The charging socket on the front of an indoor robot needs a cover that can't be lost, 1,500 a year. The socket's M16 x 1 thread stands 9 mm above the floor of a pocket 36 mm wide, 30 mm high and 12 mm deep, and a nut 18 mm across flats and 2 mm thick holds it from the front. The cover may be trapped under that nut. When staff plug in a charger, it must hang outside the pocket below the socket, clear of the plug; it is pulled off and pushed on by hand, and wiped with disinfectant.

Cap, strap and ring are one EPDM moulding, since rubber can both grip a thread and bend as a tether. The ring is 20 mm across and 1.5 mm thick, with a 16.2 mm hole, and is clamped under the socket's nut.

The strap is 4 mm wide and thin, so it folds easily. It climbs 13 mm, past the pocket's 12 mm edge, and lets the cap hang 32 mm below the socket's axis, outside the pocket.

The cap's bore narrows from 15.4 to 15.0 mm, to stretch over the 16 mm thread and hold by friction, without a deep undercut in the mould. With the ring and nut in place, 5.5 mm of thread is left to grip, so it meets only the wider half of the bore, 15.4 to 15.2 mm. An M16 x 1 thread may measure only 15.8 mm, and a moulded rubber bore varies by about 0.2 mm either way, so with a bore 0.4 mm wider some caps wouldn't grip at all. At this size the loosest cap still stretches by about 0.2 mm at its mouth and 0.4 mm at the thread's end. The cap is 22 mm across and 14 mm long, so when fitted it stands about 5 mm out of the pocket, for fingers to hold.

The part in FreeCAD (millimetres):

```python
"""Socket cap. Its ring lies under the socket's nut; the strap climbs out of the pocket, and the cap hangs below."""

import FreeCAD as App
import Part
from FreeCAD import Vector

WALL = 3
PANEL_HOLE = 16.2
SOCKET_WINDOW = (36, 30, 5)
SOCKET_POCKET = 9
CAP_D, CAP_L, CAP_DROP, CAP_RING, STRAP_T, STRAP_W = 22, 14, 32, 20, 1.5, 4
CAP_Z = SOCKET_POCKET + WALL + 1
CAP_STRAP = [(-CAP_RING / 2 + 1, 0), (-CAP_RING / 2 - 0.5, 0), (-SOCKET_WINDOW[1] / 2 + 2, CAP_Z), (CAP_D / 2 - CAP_DROP - 1, CAP_Z)]

ring = Part.makeCylinder(CAP_RING / 2, STRAP_T).cut(Part.makeCylinder(PANEL_HOLE / 2, STRAP_T))

strap_top = [(y, z + STRAP_T) for y, z in (CAP_STRAP[3], (CAP_STRAP[2][0] + 1, CAP_Z), (CAP_STRAP[1][0] + 1, 0))]
outline = [Vector(-STRAP_W / 2, y, z) for y, z in CAP_STRAP[2:] + strap_top + CAP_STRAP[:2]]
strap = Part.Face(Part.makePolygon(outline + outline[:1])).extrude(Vector(STRAP_W, 0, 0))

bore = Part.makeCone(7.7, 7.5, CAP_L - WALL)  # grips the M16 thread of a GX16 socket
cap = Part.makeCone(CAP_D / 2, CAP_D / 2 - 1, CAP_L)
top_edges = [e for e in cap.Edges if e.BoundBox.ZMin > CAP_L - 1]
cap = cap.makeFillet(2, top_edges).cut(bore).translated(Vector(0, -CAP_DROP, CAP_Z))

result = ring.fuse(strap).fuse(cap).removeSplitter()
Part.show(result)
```
